Behind a lathe's cast bed a cover closes the base and makes room for a slide motor that sticks out. Points are x/z from the machine's left end and the floor, y back from its front, in mm.
- Bosses on the bed end at y 1106; M6 at 540/145, 540/738, 1340/738, 2150/145, 2150/738.
- Motor: 100 square, axis 815/773, end y 1127; on its right, sockets of 24 reach x 880. For service it is drawn back by 55, raised by 25 on the way, then lifted.
- Its cables leave to the rear at 990/764 in a grommet with neck 24 and groove 2.
- An oil gutter, x 721–1034, z 470–500, is fixed inside, below the motor.
- Left: the bed's prop ends at x 480. Right: the end panel, outer face x 2200, ends at y 1106.
- Deck's underside z 794.
- Outer limit: a cable trunk at y 1109, set back to y 1156 over x 600–1070.
- Dripping oil. 300 a year.

The motor ends 21 mm behind the bosses, so a flat sheet won't do. I bend a bay into the panel, 325 wide and 46 deep, whose rear wall stands 25 mm behind the motor. With its 2 mm of sheet it still stays 2 mm clear of the cable trunk.

To come out, the motor must move back by 55, to y 1182, which is through that wall. The wall therefore has a notch, 116 wide and open at the top. It leaves 8 mm on each side of the motor's body and 8 below it. The sockets reach 7 mm past the notch, but raised by 25 they clear the panel's top edge at z 784.

The panel is one piece of 2 mm DC01, laser cut, bent four times and painted. This thickness also fits the grommet's groove. It runs from x 482 to 2200, where it covers the end panel's edge. The bay is wide enough for the cables' grommet beside the motor, and for the gutter, which is welded to its inside.

The part in CadQuery (millimetres):

```python
"""Rear panel."""

import cadquery as cq

SHEET = 2
DECK_Z, DECK_T = 800, 6
BASE_X = 2200
SKIRT_Z = 85
BED_X0 = 480
BED_Y1 = 1100
BED_TOP = DECK_Z - DECK_T
CLEARANCE = {3: 3.4, 4: 4.5, 5: 5.5, 6: 6.6, 8: 9, 10: 11, 12: 13.5, 16: 17.5}

REAR_PANEL_SCREWS = [(540, 145), (540, 738), (2150, 145), (2150, 738), (1340, 738)]
X2_MOTOR_ENTRY = (990, 764)
bore, rim = 16, 4

# Its bay takes the X2 motor, which is drawn back through the notch and lifted out through the deck
y = BED_Y1 + 6
near = [(BED_X0 + 2, y), (715, y), (715, y + 46), (1040, y + 46), (1040, y), (BASE_X, y)]
far = [
    (BED_X0 + 2, y + SHEET),
    (715 - SHEET, y + SHEET),
    (715 - SHEET, y + 46 + SHEET),
    (1040 + SHEET, y + 46 + SHEET),
    (1040 + SHEET, y + SHEET),
    (BASE_X, y + SHEET),
]


def bends(*ys):
    """Picks the upright edges of the bay that lie at the given y."""
    return lambda e: 700 < e.Center().x < 1055 and any(abs(e.Center().y - v) < 0.01 for v in ys)


piece = (
    cq.Workplane("XY", origin=(0, 0, SKIRT_Z))
    .polyline(near + far[::-1])
    .close()
    .extrude(BED_TOP - 10 - SKIRT_Z)
)
# Inside radius: SHEET
piece = piece.edges("|Z").filter(bends(y + SHEET, y + 46)).fillet(SHEET)
piece = piece.edges("|Z").filter(bends(y, y + 46 + SHEET)).fillet(2 * SHEET)

notch = (
    cq.Workplane("XY", origin=(757, y + 46, 715))
    .box(873 - 757, SHEET, DECK_Z - 715, centered=False)
    .edges("|Y")
    .fillet(10)
)
screw_holes = (
    cq.Workplane("XZ", origin=(0, y + SHEET, 0))
    .pushPoints(REAR_PANEL_SCREWS)
    .circle(CLEARANCE[6] / 2)
    .extrude(SHEET)
)
motor_entry = (
    cq.Workplane("XZ", origin=(0, y + 46 + SHEET, 0))
    .center(*X2_MOTOR_ENTRY)
    .circle(bore / 2 + rim)
    .extrude(DECK_T + SHEET)
)

result = piece.cut(notch).cut(screw_holes).cut(motor_entry)
```
